Under the operator's keyboard tray we want a small shelf for a trackball. Take the keyboard tray's left edge, front edge and underside as zero. It's 3 mm steel, 295 mm wide and 188 deep.

The trackball is 94 mm wide, 168 long and 56 high at its ball, which is centred 122 mm from its front; behind the ball it is lower. It should sit with its middle 80 mm from the left edge and its front 91 mm ahead of the front edge. The arm that carries the keyboard tray hangs in between: a plate from 89 to 95 mm across, starting 32 mm back and reaching 37 mm down there, sloping to 52 mm down at 162 mm back, with a flange under the tray out to 149 mm. People rest a hand on the front, say 50 N. Each machine has two operator places, so 120 a year.

The shelf hangs from the keyboard tray by two ears, one on each side of the arm. Floor and ears are one piece of 2 mm DC01, laser-cut, folded up twice and welded to the tray's underside.

The ears stand 5 and 155 mm from the left edge, so the right one clears the arm's flange by 4 mm. They are 127 mm high, which puts the floor's top 125 mm down. A 56 mm trackball then passes 125 − 37 − 56 = 32 mm under the arm's front tip. Further back the arm comes lower, but there the trackball has fallen away behind its ball.

With ears of 97 mm the trackball would fit too, but it couldn't be worked properly. Its ball is centred 122 − 91 = 31 mm behind the tray's front edge, and the arm's tip stands over the ball's right half. The lower ears would leave 2 mm between, no room for a finger; 32 mm is enough for fingers.

The floor is 150 x 185 mm and reaches 93 mm ahead of the tray. The ears are only 68 mm long, at the rear, so the front stays open to the hand. There the floor sticks out 117 mm from the ears. A hand's 50 N bends it with 5.9 N m. The fold reliefs beside the ears leave 140 mm of its width; on 140 × 2² / 6 = 93 mm³ that is 63 MPa, which DC01 takes.

Square front corners on the floor, just where the hand rests, could cut or scratch. So they are rounded to 10 mm, and the edge is rounded by 0.5 mm on both faces, along the front and back along the sides to the fold reliefs.

The model, in CadQuery:

```python
"""Trackball tray, drawn in the machine's coordinates: x to the right, y to the back, z up.
The keyboard tray's left edge lies at x = 405, its front edge at y = -1122 and its underside at z = 1027."""

import cadquery as cq

SHEET = 2
KEY_Z = 1027
BALL_X = (410, 560)
BALL_Y = (-1215, -1030)
BALL_Z = 900

FLANGE = 68  # length of the side flanges, from the back edge
FOLD = 2 * SHEET  # outer radius of the folds
RELIEF = (FOLD + SHEET / 2, SHEET)  # depth and width of the reliefs beside the flanges

width = BALL_X[1] - BALL_X[0]
height = KEY_Z - BALL_Z
flange_y = BALL_Y[1] - FLANGE

# the back part: the floor with a flange folded up on either side
inside = (
    cq.Workplane("XY", origin=(BALL_X[0] + SHEET, flange_y, BALL_Z + SHEET))
    .box(width - 2 * SHEET, FLANGE, height - SHEET, centered=False)
    .edges("|Y and <Z")
    .fillet(FOLD - SHEET)
)
channel = (
    cq.Workplane("XY", origin=(BALL_X[0], flange_y, BALL_Z))
    .box(width, FLANGE, height, centered=False)
    .edges("|Y and <Z")
    .fillet(FOLD)
    .cut(inside)
)

# the flat front part, with a relief beside each flange
reliefs = (
    cq.Workplane("XY", origin=(0, 0, BALL_Z))
    .pushPoints([(x, flange_y) for x in BALL_X])
    .rect(2 * RELIEF[0], 2 * RELIEF[1])
    .extrude(SHEET)
)
plate = (
    cq.Workplane("XY", origin=(BALL_X[0], BALL_Y[0], BALL_Z))
    .box(width, flange_y - BALL_Y[0], SHEET, centered=False)
    .cut(reliefs)
    .edges("|Z and <Y")
    .fillet(10)  # the front corners, where a hand rests
    .edges("|X and <Y")
    .fillet(0.5)  # the front edge on both faces; it runs on round the corners to the reliefs
)

result = channel.union(plate)
```
